A flat arm, 188 mm long, 40 wide and 10 thick, sticks out from a post and carries a measuring head 158 mm from it. Stiffen it from above. The post rises 23 mm above the arm's top face and has M4 clearance holes 6 and 17.5 mm above that face, on the centre line. The arm has M4 clearance holes 30 and 70 mm from the post, driven from below. A hand may press down on the head with 150 N, and a jammed drive may push it up with 500 N. Ten a year.

At the post the jam gives 500 x 158 = 79 N m. The arm alone would see 118 MPa there and bend visibly. A rib 10 mm thick and 23 mm high, as tall as the post allows, brings this to about 33 MPa and makes the section some 16 times stiffer, as long as the screws keep rib and arm from slipping. In the jam they don't: the rib would have to take up 3.6 kN through its two M4 screws from below, and their friction holds about 1.2 kN. Rib and arm then bend side by side, some 4 times as stiff as the arm alone, and the rib sees up to 67 MPa, about a quarter of what 6061-T6 yields at.

The moment falls toward the head, so the rib can too. It keeps its full height for 33 mm, then slopes to 10 mm at its end, 100 mm from the post. Beyond that the bare arm sees 43 MPa.

The 10 mm thickness leaves 3 mm beside each M4 thread tapped into its edges. It is milled as a flat profile from 6061-T6 plate, and the two edges are tapped in a jig.

The part in CadQuery (millimetres):

```python
"""Arm rib."""

import cadquery as cq

PITCH = {2: 0.4, 2.5: 0.45, 3: 0.5, 4: 0.7, 5: 0.8, 6: 1}
EDGE = 0.5
RIB_T = 10
POST_H = 255
ARM_T = 10
ARM_Z = 222
ARM_RIB_L, ARM_RIB_KNEE, ARM_RIB_TIP, ARM_RIB_SCREW_X, ARM_RIB_SCREW_Z = 100, 33, 10, (-30, -70), (6, 17.5)
ARM_RIB_H = POST_H - ARM_Z - ARM_T

RIGHT = cq.Plane(origin=(0, 0, 0), xDir=(0, 1, 0), normal=(1, 0, 0))
DOWN = cq.Plane(origin=(0, 0, 0), xDir=(1, 0, 0), normal=(0, 0, -1))


def tapped(body, plane, points, size, depth):
    """A thread, and its tap drill two pitches further."""
    return (
        body.copyWorkplane(cq.Workplane(plane))
        .pushPoints(points)
        .hole(size, depth)
        .copyWorkplane(cq.Workplane(plane))
        .pushPoints(points)
        .hole(size - PITCH[size], depth + 2 * PITCH[size])
    )


rib = (
    cq.Workplane("XZ")
    .polyline([(0, 0), (0, ARM_RIB_H), (-ARM_RIB_KNEE, ARM_RIB_H), (-ARM_RIB_L, ARM_RIB_TIP), (-ARM_RIB_L, 0)])
    .close()
    .extrude(RIB_T / 2, both=True)
    .faces("|Y")
    .edges()
    .chamfer(EDGE)
)
rib = tapped(rib, RIGHT, [(0, z) for z in ARM_RIB_SCREW_Z], 4, 9.5)
rib = tapped(rib, DOWN, [(x, 0) for x in ARM_RIB_SCREW_X], 4, 8)

result = rib
```
